- The upright pivot of a cargo cart's caster: fixed in the fork, turning in the chassis.
- Datum: top of the fork's crown. The crown is 18 mm thick, aluminium, with a 15 mm bore. The tyre passes 7 mm under it.
- Stacked above: spacer to 6, bearing 6202 (bore 15) to 17, sleeve to 73, second 6202 to 84, collar with a 12.2 mm bore to 90, then an M12 lock nut 14.4 high.
- The nut, at 40 N m, must clamp the whole stack down on the crown.
- Load at the wheel's axle, 107 below the datum and 55 behind the stem: 900 N up and 420 N rearward together.
- The fork must not drop out when the cart is lifted.
- Rain and road dirt. 800 a year.

Bending rules this pin. At the middle of the lower bearing, 11.5 mm up, it is 900 × 55 + 420 × 118.5 = 99 N m. The bearings fix the diameter at 15 mm, so the stress is 300 MPa. Mild steel would yield; 42CrMo4, bought quenched and tempered, bears this and the nut's 95 MPa of pull. It is turned from bar and zinc plated.

The nut pulls with roughly 40 / (0.2 × 0.012) = 17 kN, too much for a press fit alone. So a head, 24 mm across and 3 mm thick, bears on the crown from below. It also keeps the fork on when the cart is lifted. Above it the stem is 15.04 mm for the press, easing to 15 mm over the crown's last 2 mm.

The step down to 12 mm lies 0.5 mm below the upper bearing's top face. The collar therefore presses on the bearing and never on the step. The stem ends 16 mm above the collar, so the nut is fully engaged.

The model, in build123d:

```python
"""Caster stem, upright; z = 0 is the underside of the fork's crown, 18 mm below the datum."""

from build123d import *

BEARING = {"608": (8, 22, 7), "6000": (10, 26, 8), "6002": (15, 32, 9), "6004": (20, 42, 12), "6202": (15, 35, 11)}  # ISO 15: bore, outside, width
LEAD_IN = 0.5
CASTER_D = 184
FORK_H = 107
CROWN_T = 18
STEM_D = 15
STEM_END_D = 12
STEM_HEAD_D = 24
STEM_HEAD_T = 3
STEM_SPACER_L = 6
STEM_SLEEVE_L = 56
FORK_TOP_Z = CASTER_D / 2 + FORK_H
SWIVEL_BEARING_Z = (FORK_TOP_Z + STEM_SPACER_L, FORK_TOP_Z + STEM_SPACER_L + BEARING["6202"][2] + STEM_SLEEVE_L)
STEM_NUT_Z = SWIVEL_BEARING_Z[1] + BEARING["6202"][2] + STEM_SPACER_L
STEM_L = STEM_NUT_Z + 16 - FORK_TOP_Z + CROWN_T
STEM_SHOULDER = STEM_NUT_Z - STEM_SPACER_L - 0.5 - FORK_TOP_Z + CROWN_T


def half_section(points):
    """Half section (radius, z) of a round piece."""
    with BuildSketch(Plane.XZ) as section:
        with BuildLine():
            Polyline(*points, close=True)
        make_face()
    return section.sketch


STEM_PRESS_D = STEM_D + 0.04
STEM_SECTION = [(0, -STEM_HEAD_T), (STEM_HEAD_D / 2 - LEAD_IN, -STEM_HEAD_T), (STEM_HEAD_D / 2, LEAD_IN - STEM_HEAD_T), (STEM_HEAD_D / 2, 0), (STEM_PRESS_D / 2, 0), (STEM_PRESS_D / 2, CROWN_T - 2),
                (STEM_D / 2, CROWN_T), (STEM_D / 2, STEM_SHOULDER - LEAD_IN), (STEM_D / 2 - LEAD_IN, STEM_SHOULDER), (STEM_END_D / 2, STEM_SHOULDER),
                (STEM_END_D / 2, STEM_L - LEAD_IN), (STEM_END_D / 2 - LEAD_IN, STEM_L), (0, STEM_L)]

with BuildPart() as stem:
    revolve(half_section(STEM_SECTION), Axis.Z)

result = stem.part
```
